Wires from a furnace's control panel cross an open bay to the electrics cabinet behind it. They need a support on the way, to which they can be tied.
- It is fixed to the inner side face of a 60 × 60 mm frame post. Two upright slots in that face, 15 and 45 mm behind the post's front edge, take M6 slot nuts at any height.
- The wires are tied at two places, 25 and 85 mm in front of the post, 1245 mm above the floor.
- A mounting plate covers the post's rear face, so nothing may pass that face.
- Between 1220 and 1280 mm above the floor the space in front of the post is free.
- A technician may tug the wires sideways with 30 N at the front tie.
- Edges must not chafe wires or cable ties. The bay is dry.
- 30 a year.

Two ties in free space, up to 85 mm in front of a post, call for a small cantilever. A flat bar does this without a bend, so I laser-cut it from 3 mm S235, tumble it to take the edges off for the wires, and zinc-plate it.

It is 155 mm long and 20 mm wide. It reaches 100 mm in front of the post, 15 mm past the front tie, and ends 5 mm short of the post's rear face, clear of the mounting plate. Two 6.6 mm holes, 30 mm apart, match the post's slots; with two screws the bar cannot swing down.

The sideways tug decides the thickness. The weakest section is at the front screw hole, 100 mm from the tie: 30 × 100 / (13.4 × 3² / 6) = 149 MPa, below the steel's 235 MPa. A 2 mm bar would see 336 MPa and stay bent.

The part in build123d (millimetres):

```python
"""Lacing bar. Stands forward from the right rear post; the control panel's loom is tied to it.

x = 0 is the post's inner side face, y = 410 its front edge (+y is to the rear) and z = 0 the floor.
"""

from build123d import *

UP = (0, 0, 1)
RIGHT = (1, 0, 0)
LEFT = (-1, 0, 0)
BACK = (0, 1, 0)
SIDES = (-1, 1)
CUT = Mode.SUBTRACT
CLEAR = {3: 3.4, 4: 4.5, 5: 5.5, 6: 6.6, 8: 9}
BAR = 60
HALF = BAR / 2
SLOT = 15
MID_POST_Y = 440
CABINET_FRONT = MID_POST_Y + HALF
LACING_Z, LACING_T, LACING_W, LACING_TIES = 1245, 3, 20, (325, 385)  # height above the floor, thickness, width, and the ties' y


def at_x(x, points):
    return [(x, y, z) for y, z in points]


def facing(point, way, x_way=None):
    """A place whose z axis points along way."""
    return Plane(point, x_dir=x_way, z_dir=way).location


def rods(diameter, points, way, length, mode=Mode.ADD):
    with Locations([facing(p, way) for p in points]):
        Cylinder(diameter / 2, length, align=(Align.CENTER, Align.CENTER, Align.MIN), mode=mode)


def drill(diameter, points, way, depth):
    rods(diameter, points, way, depth, CUT)


def outline(points):
    """A polygon of (u, v) or (u, v, corner radius)."""
    with BuildSketch() as shape:
        Polygon(*[p[:2] for p in points], align=None)
        for u, v, radius in (p for p in points if len(p) == 3):
            fillet(shape.vertices().sort_by_distance((u, v, 0))[0], radius)
    return shape.sketch


def prism(points, axis, start, end, mode=Mode.ADD):
    """An outline drawn out along "x" (points are y, z), "y" (x, z) or "z" (x, y)."""
    plane, way = {"x": (Plane.YZ, RIGHT), "y": (Plane.XZ, BACK), "z": (Plane.XY, UP)}[axis]
    extrude(Pos(Vector(way) * min(start, end)) * (plane * outline(points)), abs(end - start), dir=way, mode=mode)


def rounded(u0, u1, v0, v1, radius):
    return [(u0, v0, radius), (u1, v0, radius), (u1, v1, radius), (u0, v1, radius)]


def lacing_screws():
    return [(MID_POST_Y + s * SLOT, LACING_Z) for s in SIDES]


with BuildPart() as bar:
    prism(rounded(LACING_TIES[0] - 15, CABINET_FRONT - 5, LACING_Z - LACING_W / 2, LACING_Z + LACING_W / 2, 4), "x", -LACING_T, 0)
    drill(CLEAR[6], at_x(0, lacing_screws()), LEFT, LACING_T)

result = bar.part
```
